The drone's battery sled slides on this tray, and its position sets the aircraft's balance.

Datum: centre line, y aft.

- Front frame at y = -478, with a slot 60.3 × 3.3 for the tray's front end.
- Frames at y = -228 and -51, each with an opening 120 wide whose lower edge the tray rests on. Just above the tray, both openings widen to 126.6 over a height of 3.8, to guide the sled's edges. Under the tray, the frame at y = -228 has a notch 14.6 wide and 4.3 deep, which the rail runs through. All frames are 3 thick.
- Sled: 126 wide, flat underneath, carrying two packs. A hand-turned M4 screw locks it from above.
- Below the tray, an aluminium rail 14 wide and 4 thick on the centre line, with thirteen M4 threads 15 apart, from y = -229 forward to -409.
- Load: packs and sled weigh 3.3 kg, so 130 N downward at 4 g.

It must be as light as it can be, and it may get damp. 40 a year.

A flat plate is enough, since the frames carry it at three places and the rail stiffens its middle. Laser-cut 3 mm plywood, varnished, fits the front slot and glues to frames and rail.

The plate is 112 wide, which leaves 4 to each side in the frames' openings, and runs from the front frame to the rear face of the last. A tongue 60 wide enters the front frame's slot.

Thirteen 4.5 holes stand over the rail's threads, so the screw passes freely and grips in metal.

Ten windows of 28 × 64 lighten it. They stand in two rows, 27 from the centre line, and leave a 26 strip for the rail to be bonded to and 15 along each edge for the sled to slide on. They are spaced so that 30 of full plate remains over the middle frame, where the load goes down.

CAD program (OpenSCAD, mm):

```openscad
// Battery tray. The sled slides on it; its row of holes sets the balance. One hole moves the aircraft's centre of mass 3.5.

$fn = 96;

PLY = 3;
CLEAR_4 = 4.5;  // clearance hole
BAY_FRAME_Y = -478;
MAIN_FRAME_Y = -51;
TRAY_W = 112;
TONGUE_W = 60;
TRAY_WINDOW = [28, 64];  // between the frames
TRAY_WINDOW_X = 27;
TRAY_WINDOW_YS = [-430, -352, -274, -180, -102];
TRIM_AFT_Y = -115;
TRIM_STEP = 15;
TRIM_COUNT = 13;
SLED_LOCK_Y = -114;
TRIM_YS = [for (k = [0 : TRIM_COUNT - 1]) TRIM_AFT_Y + SLED_LOCK_Y - k * TRIM_STEP];

front = BAY_FRAME_Y + PLY / 2;
rear = MAIN_FRAME_Y + PLY / 2;

module slot(size) {
    hull()
        for (side = [1, -1])
            translate([0, side * (size[1] - size[0]) / 2])
                circle(d = size[0]);
}

linear_extrude(height = PLY, center = true)
    difference() {
        union() {
            translate([-TRAY_W / 2, front])
                square([TRAY_W, rear - front]);
            translate([0, front])
                square([TONGUE_W, 2 * PLY], center = true);
        }
        for (y = TRIM_YS)
            translate([0, y])
                circle(d = CLEAR_4);
        for (side = [1, -1], y = TRAY_WINDOW_YS)
            translate([side * TRAY_WINDOW_X, y])
                slot(TRAY_WINDOW);
    }
```
